While a 384- or 1536-well plate waits in a washer's nest it needs a loose lid against dust and drying, which a robot lifts straight off and puts back; the lid may weigh 0.3 kg at most and must not slide off when the nest brakes. Measured from the plate's underside, the plate's top is at 14.35 mm, its body is up to 125.5 x 83.2 mm and its wider flange ends at 7.6 mm at most; tapered pins around it reach up to 10 mm and leave 129.3 x 87 mm free at 8 mm, and raised needles pass at 28 mm. Forty a year are needed, and saline drips on them.

Its own weight has to keep this lid down, and saline must not mark it. I chose 316L stainless, because 304 would miss the second need: saline that dries on it pits it. 316L stands chloride better; drips should still be rinsed off, as they can stain even that if they dry on it again and again. At forty a year a drawing tool would never pay, and it is milled from solid.

The pocket is 125.8 x 83.5 mm, just over the largest plate body, and 6 mm deep. Its rim therefore hangs at 8.35 mm, above the tallest flange, and the skirt catches the body when the nest brakes. A 0.6 mm chamfer at the mouth helps the robot find the plate.

Outside it measures 128 x 85.7 mm, which leaves a skirt 1.1 mm thick and about 0.65 mm to the pins on each side. The top is 3 mm thick, so the lid ends at 17.35 mm, well under the needles. Its upper edges have a 2 mm chamfer. The volume is about 34.7 cm³, and at 8.0 g/cm³ for 316L that makes 278 g, within the 0.3 kg.

The part in build123d (millimetres):

```python
"""Plate lid, stainless steel 316L, with z up. Its origin is the middle of the plate's top, 14.35 above the plate's underside."""

from build123d import *

LID_L, LID_W, LID_H, LID_T, LID_CHAMFER = 128, 85.7, 9, 3, 2
LID_POCKET, LID_LEAD_IN = (125.8, 83.5), 0.6
CUT = Mode.SUBTRACT


def about(size, middle=0):
    return middle - size / 2, middle + size / 2


PLANE = {"z": Plane.XY, "x": Plane.YZ, "y": Plane.XZ}


def shape(points, along, span, radii=0, mode=Mode.ADD):
    """Extrudes an outline along an axis between two limits. Its points are (x, y), (y, z) or (x, z); radii round its corners."""
    sign = -1 if along == "y" else 1
    with BuildSketch(PLANE[along].offset(sign * span[0])) as outline:
        Polygon(*points, align=None)
        for point, r in zip(points, radii if isinstance(radii, list) else [radii] * len(points)):
            if r:
                fillet(outline.vertices().sort_by_distance((*point, 0))[0], r)
    extrude(outline.sketch, amount=span[1] - span[0], dir=PLANE[along].z_dir * sign, mode=mode)


def pad(x, y, z, r=0, along="z", mode=Mode.ADD):
    """Extrudes a rectangle between the limits given; r rounds the edges that run along the axis."""
    u, v, w = {"z": (x, y, z), "x": (y, z, x), "y": (x, z, y)}[along]
    shape([(u[0], v[0]), (u[1], v[0]), (u[1], v[1]), (u[0], v[1])], along, w, r, mode)


def pocket(x, y, z, r=0, along="z"):
    pad(x, y, z, r, along, CUT)


with BuildPart() as lid:
    pad(about(LID_L), about(LID_W), (LID_T - LID_H, LID_T), 4)
    chamfer(lid.faces().sort_by(Axis.Z)[-1].edges(), LID_CHAMFER)
    pocket(about(LID_POCKET[0]), about(LID_POCKET[1]), (LID_T - LID_H, 0), 3)
    chamfer(lid.faces().sort_by(Axis.Z)[0].inner_wires()[0].edges(), LID_LEAD_IN)

result = lid.part
```
